Two of these hold the lid of a car first-aid case against its base; we need 400,000 a year. Take the axis of the base's bar, at mid-width, as the datum, with X toward the lid and Y up.

- The lid's bar is parallel, at X = 26 mm. Both bars are polypropylene, 4 mm thick in the middle and 4.63 mm at 18 mm to either side.
- The bars span a notch 37 mm wide. Its floor is at least 6 mm below the axes and the case's flat top 5.8 mm above them. Only what the finger holds may stand higher.
- The part stays on the base's bar, turns on it, and stays where it is put when lifted.
- Shut, it must keep the rims together against 13 N from the contents.
- Fingers open and shut it with 40 N at most.
- It works from -30 to 70 °C.

To keep the rims together, the part has to pull all the time, so it is a spring. The curl centres are moulded 25.2 mm apart, which leaves the latch 0.7 mm short on the bars. An arched bridge of stainless spring steel, 34 mm wide and 0.3 mm thick, stretches to fit. The acetal curl and hook are moulded on to its ends. These go 90° round inside them, past where the bars bear, so that the pull doesn't hang on the acetal's grip.

A bridge of plain acetal, 36 mm wide and 1.4 mm thick, does not keep its pull. At 2800 MPa it gives about 25 N when new and at room temperature, against the 13 N needed. At 70 °C acetal has about half its stiffness, and months of steady stretch take about half the pull: 25 × 0.5 × 0.5 is about 6 N, some 7 N short of the 13 N, and the rims part. Polypropylene would give about 12 N even when new.

The steel strip alone pulls with 0.7 mm × 190 000 MPa × 0.0765 mm⁴ / 515 mm³, which is about 20 N. The 515 mm³ is the square of its height above the line of pull, summed along its length. The acetal round its ends adds about 2 N when new, and that is most of what heat and time take. At -30 °C the case shrinks about 0.13 mm more than the steel, which leaves about 16 N. As the hook rides over the lid's bar, the strip is stretched about 1.5 mm and stressed to about 420 MPa, well within what hard-rolled stainless stands.

The pivot curl wraps 215° and snaps on to the base's bar. A 0.3 mm nub at its tip rubs on the bar and holds the latch up. The hook is 2 mm thick so that the bridge does the bending. It reaches 50° under the lid's bar, and a sloping tongue leads it on. A 2 mm tab rises at 34° for the finger.

The strip is bent to shape and deburred, since fingers can touch its edges. It then stands on edge in the mould, half its width in each half, and the mould shuts on its bare middle. The two acetal ends, each with its own gate, are injection moulded along the latch's width, parted at the middle, with 0.5° of draft. The curls widen toward the edges, as the bars do. The model joins steel and acetal into one solid, as they leave the mould; the strip by itself is `spring` in the program.

The model, in build123d:

```python
"""Latch."""

from math import atan, degrees, radians, tan
from build123d import *

DRAFT = 1  # only the default in drafted(); the latch is built with FINE_DRAFT
FINE_DRAFT = 0.5  # both ways from the middle of the latch's width
BAR_HEIGHT, BAR_DEPTH = 211.2, 13  # the base's bar, above the foot of the case and behind the plane where the rims meet
BAR = 4
BAR_TAPER = 1
LATCH_WIDTH = 36
BAR_END = BAR + LATCH_WIDTH * tan(radians(BAR_TAPER))  # diameter under the latch's edges
STRIP, CROWN = 1.4, 2  # thickness of the pivot curl and of the acetal round the bridge's ends, and the bridge's rise
SPRING, SPRING_WIDTH = 0.3, 34  # the arched bridge is the hook's spring, a strip of stainless spring steel
SPRING_WRAP, BARE = 90, 20  # how many degrees its ends go round inside the curl and the hook, and its length between the mouldings
CURL_BORE, PIVOT_WRAP = 4.4, 215  # the pivot curl snaps round the base's bar
NUB = 0.3  # inside the curl's tip; it rubs on the bar, so that the latch stays where it is put
HOOK, HOOK_UNDER = 2, 50  # its thickness, and how many degrees it reaches under the lid's bar
LEAD_DROP, LEAD_ANGLE = 5, 20  # the tongue that leads the hook over the bar ends this far under the bar's axis
PRELOAD = 0.7  # the free latch is this much too short at its edges, and draws the rims together
TAB, TAB_LENGTH, TAB_ANGLE = 2, 9, 34
TAB_TIP = (20, 219)  # from the plane where the rims meet, and above the foot of the case
TIP_R, ROOT_R = 0.4, 0.5
CURL_R = CURL_BORE / 2 + STRIP
CURL_PLAY = CURL_BORE + LATCH_WIDTH * tan(radians(FINE_DRAFT)) - BAR_END  # at the latch's edges
SPAN = 2 * BAR_DEPTH - CURL_PLAY - PRELOAD  # between the curls' centres, as moulded; shut, each curl bears on the outer side of its bar
ARCH = 2 * degrees(atan(2 * CROWN / SPAN))  # slope of the bridge at its ends


def drafted(plan, height, angle=DRAFT):
    """Prisms on the XY plane that narrow away from it; with a negative angle they widen."""
    prisms = []
    for face in plan.faces():
        with BuildPart() as prism:
            extrude(face, amount=height, dir=(0, 0, 1))
            draft(prism.faces().filter_by(Plane.XY, reverse=True), Plane.XY, angle if height > 0 else -angle)
        prisms.append(prism.part)
    return prisms


middle, bore = CURL_R - STRIP / 2, CURL_BORE / 2
hook = Vector(SPAN, 0)
tab_tip, tab_way = Vector(TAB_TIP) - Vector(-BAR_DEPTH, BAR_HEIGHT), Vector(1, 0).rotate(Axis.Z, TAB_ANGLE)
with BuildSketch() as profile:
    # Finger tab, from the top of the hook
    with Locations(tab_tip - tab_way * TAB_LENGTH / 2):
        SlotCenterToCenter(TAB_LENGTH, TAB, rotation=TAB_ANGLE)
    with Locations((SPAN / 2, 0)):
        SlotCenterToCenter(SPAN, 2 * middle, mode=Mode.SUBTRACT)

    # Pivot curl and bridge are drawn as one strip, with the nub at its end; the bridge's middle is cut away below
    with BuildLine():
        curl = CenterArc((0, 0), middle, 90 + ARCH, PIVOT_WRAP)
        bridge = ThreePointArc(curl @ 0, (SPAN / 2, middle + CROWN), hook + Vector(0, middle).rotate(Axis.Z, -ARCH))
    trace(line_width=STRIP)
    with Locations(curl @ 1 * (1 - NUB / 2 / middle)):
        Circle((STRIP + NUB) / 2)

    # Hook, and the lead-in from its lip
    with BuildLine():
        CenterArc(hook, bore + HOOK / 2, -HOOK_UNDER, HOOK_UNDER + 90 - ARCH)
    trace(line_width=HOOK)
    with Locations(hook + Vector(bore, 0).rotate(Axis.Z, -HOOK_UNDER)):
        Rectangle(HOOK, LEAD_DROP, rotation=LEAD_ANGLE, align=(Align.MIN, Align.MAX))
    split(bisect_by=Plane.XZ.offset(LEAD_DROP), keep=Keep.BOTTOM)
    fillet(profile.vertices().filter_by(lambda v: v.X > SPAN and v.Y < 0), TIP_R)
    fillet(profile.vertices().filter_by(lambda v: v.X > SPAN / 2 and middle < v.Y < CURL_R + STRIP), ROOT_R)
with BuildSketch() as gap:
    with Locations((SPAN / 2, middle + CROWN)):
        Rectangle(BARE, 4 * CROWN)

# Steel spring, bent round both bars
with BuildPart() as spring:
    with BuildSketch():
        with BuildLine():
            CenterArc((0, 0), middle, 90 + ARCH, SPRING_WRAP)
            ThreePointArc(bridge @ 0, bridge @ 0.5, bridge @ 1)
            CenterArc(hook, middle, 90 - ARCH - SPRING_WRAP, SPRING_WRAP)
        trace(line_width=SPRING)
    extrude(amount=SPRING_WIDTH / 2, both=True)

# Acetal ends, moulded on to the spring
with BuildPart() as latch:
    add(drafted(profile.sketch, LATCH_WIDTH / 2, FINE_DRAFT))
    add(drafted(gap.sketch, LATCH_WIDTH / 2, -FINE_DRAFT), mode=Mode.SUBTRACT)
    mirror(about=Plane.XY)
    add(spring.part)  # joins the two ends into one solid

result = latch.part
```
